- Seals two light windows in the top panel of a wheelchair hand control, and lets their light through.
- Datum: the middle of the key field.
- Windows: 22 x 3 mm, long side fore and aft, 23 mm to the left and right.
- Keys: rubber boots in 14 mm panel holes, one at the middle and four at 14 mm fore or aft and 12 mm to the side. Their lips are 16.4 mm across and press down on the panel's face.
- The flat panel reaches 34 mm to each side, 35 mm forward and 41 mm back.
- Rain, fingers and cleaning sprays.
- 300 a year.

Light has to pass and water must not, so this is a clear PET sheet glued over both windows. It measures 56 x 58 mm, which leaves 4.5 mm of glued margin outside each window and stays on the flat of the panel. The corners have an 8 mm radius, so no sharp tip invites a fingernail.

One sheet covers both windows and runs between the keys. Its five 14 mm holes match the panel's, and each boot's lip overlaps the film by 1.2 mm all round. The lips therefore hold the cut edges down where fingers rub most.

At 0.25 mm thick it can lie flush in a shallow recess. It is laser-cut, since 300 a year does not call for a cutting die.

The model, in build123d:

```python
"""Keypad film. It seals the light bars."""

import math
from build123d import *

def cos(angle):
    return math.cos(math.radians(angle))


def sin(angle):
    return math.sin(math.radians(angle))


KEYS = {"on": (14, -12), "off": (-14, -12), "faster": (14, 12), "slower": (-14, 12), "horn": (0, 0)}
KEY_HOLE = 14
FILM = (56, 58, 8)
FILM_T = 0.25


def corners(points, radius=0):
    """The face of an anticlockwise polygon whose corners (x, y) or (x, y, r) are rounded."""
    turns = []
    for before, p, after in zip(points[-1:] + points, points, points[1:] + points[:1]):
        at, r = Vector(*p[:2]), p[2] if len(p) > 2 else radius
        a, b = (Vector(*before[:2]) - at).normalized(), (Vector(*after[:2]) - at).normalized()
        half = a.get_angle(b) / 2
        run = r * cos(half) / sin(half)
        turns.append((at + a * run, at + (a + b).normalized() * (r / sin(half) - r), at + b * run, r))
    edges = []
    for turn, after in zip(turns, turns[1:] + turns[:1]):
        edges += [Edge.make_three_point_arc(*turn[:3])] if turn[3] else []
        edges.append(Edge.make_line(turn[2], after[0]))
    return Face(Wire(edges))


def oblong(x0, x1, y0, y1, radius=0):
    return corners([(x0, y0), (x1, y0), (x1, y1), (x0, y1)], radius)


def centred(length, width, radius=0):
    return oblong(-length / 2, length / 2, -width / 2, width / 2, radius)


def plate(outline, thickness):
    extrude(Pos(0, 0, -thickness / 2) * outline, thickness, dir=(0, 0, 1))


def film_outline(grow=0):
    return centred(FILM[0] + 2 * grow, FILM[1] + 2 * grow, FILM[2] + grow)


def film_blank():
    with BuildSketch() as blank:
        add(film_outline())
        with Locations(*KEYS.values()):
            Circle(KEY_HOLE / 2, mode=Mode.SUBTRACT)
    return blank.sketch


with BuildPart() as film:
    plate(film_blank(), FILM_T)

result = film.part
```
